Between a servo's pinion and a steering rack we need one more gear. Datum: the rack's axis and its upright centre plane. The rack is round, Ø31.75, with teeth of module 1.75, 20°, on top; their pitch line is 14.25 up and the teeth reach about 10 mm to each side of the plane. The pinion has 16 unshifted teeth, 6 mm wide, from 5 to 11 behind the plane, and its axis is 45 up. The gear may stand to the left of the pinion, wherever it meshes. The servo's case hangs over that place: its underside is 35 up, and it reaches back to 4.5 behind the plane.

Two 5 × 13 × 4 ball bearings carry it, with their facing sides 9.5 ahead of the plane and 11.5 behind. Their inner rings are 7.6 across. The teeth see 250 N at stall. It turns about one and a half times from lock to lock, at up to 640° a second, greased. It cuts into the rack's plastic bearing, so keep it small. Yearly need: 20.

From pitch line to pinion axis is 30.75 mm. Without shift, 9 teeth bridge only 29.75, and 10 is the smallest count that reaches. With the shift below, 9 would just reach too, at 30.9, but the hob would undercut them more and leave weaker roots. So it has 10. It stands 9.3 mm to the left of the pinion, and its tips pass 0.4 mm under the servo's case. A profile shift of 0.35 thickens the roots, which such a small gear needs.

The gear is 20 mm wide because its two partners don't line up: the rack wants it in the middle, the pinion at the rear end.

At stall 6 mm of tooth carries 266 N along the line of action. 0.418 × √(266 × 206,000 / (6 × 2.2)) gives about 850 MPa of contact pressure. Hence 16MnCr5, hobbed and case hardened.

Gear and shaft are one piece, so nothing can slip on a 5 mm journal. Ø7 shoulders touch only the bearings' inner rings and hold the teeth 0.5 mm away. Both journals are ground after hardening, in one holding, so they run true to each other. The teeth's ends are bevelled to slide into mesh.

The model, in build123d:

```python
"""Idler. Cut on its own shaft.

The shaft lies along Z, which points to the rear; z = 0 is the teeth's front face, 9 mm ahead of the rack's centre plane.
"""

import math
from build123d import *

LEAD = 0.4  # lead-in chamfer
BEVEL = 0.7  # on the ends of the teeth
MODULE, PRESSURE_ANGLE, BACKLASH = 1.75, 20, 0.12
IDLER_TEETH, IDLER_SHIFT, IDLER_OD, IDLER_W = 10, 0.35, 21.9, 20
IDLER_SHOULDER_D = 7
JOURNAL_GRIP = 0.005  # k5, on both journals
BEARING_ID = 5
BEARING_W = 4
GEAR_GAP = 0.5  # beside each gear's face
ALPHA = math.radians(PRESSURE_ANGLE)


def involute(angle):
    return math.tan(angle) - angle


UP = (Align.CENTER, Align.CENTER, Align.MIN)


def gear_outline(teeth, shift, outside):
    """Involute teeth, the first on the X axis."""
    pitch, tip = MODULE * teeth / 2, outside / 2
    base, root = pitch * math.cos(ALPHA), pitch - (1.25 - shift) * MODULE
    at_base = (math.pi / 2 + 2 * shift * math.tan(ALPHA) - BACKLASH / MODULE) / teeth + involute(ALPHA)

    def on_flank(r):
        angle = at_base - involute(math.acos(min(base / r, 1)))
        return r * math.cos(angle), r * math.sin(angle)

    flank = [on_flank(base + (tip - base) * (k / 5) ** 2) for k in range(6)]
    with BuildSketch() as tooth:
        with BuildLine():
            Line((0, 0), flank[0])
            Spline(*flank)
            mirror(about=Plane.XZ)
            ThreePointArc(flank[-1], (tip, 0), (flank[-1][0], -flank[-1][1]))
        make_face()
    with BuildSketch() as outline:
        Circle(root)
        with PolarLocations(0, teeth):
            add(tooth.sketch)
    return outline.sketch


def gear_rim(teeth, shift, outside, width):
    """The teeth's ends are bevelled, so that they slide into mesh."""
    with BuildPart() as rim:
        Cylinder(outside / 2, width, align=UP)
        chamfer(rim.edges().filter_by(GeomType.CIRCLE), BEVEL)
        extrude(gear_outline(teeth, shift, outside + LEAD), amount=width, dir=(0, 0, 1), mode=Mode.INTERSECT)
    return rim.part


rim = gear_rim(IDLER_TEETH, IDLER_SHIFT, IDLER_OD, IDLER_W)
with BuildPart() as idler:
    with Locations((0, 0, IDLER_W / 2)):
        Cylinder((BEARING_ID + JOURNAL_GRIP) / 2, IDLER_W + 2 * (GEAR_GAP + BEARING_W))
        chamfer(idler.edges().filter_by(GeomType.CIRCLE), LEAD)
        Cylinder(IDLER_SHOULDER_D / 2, IDLER_W + 2 * GEAR_GAP)
    add(rim)

result = idler.part
```
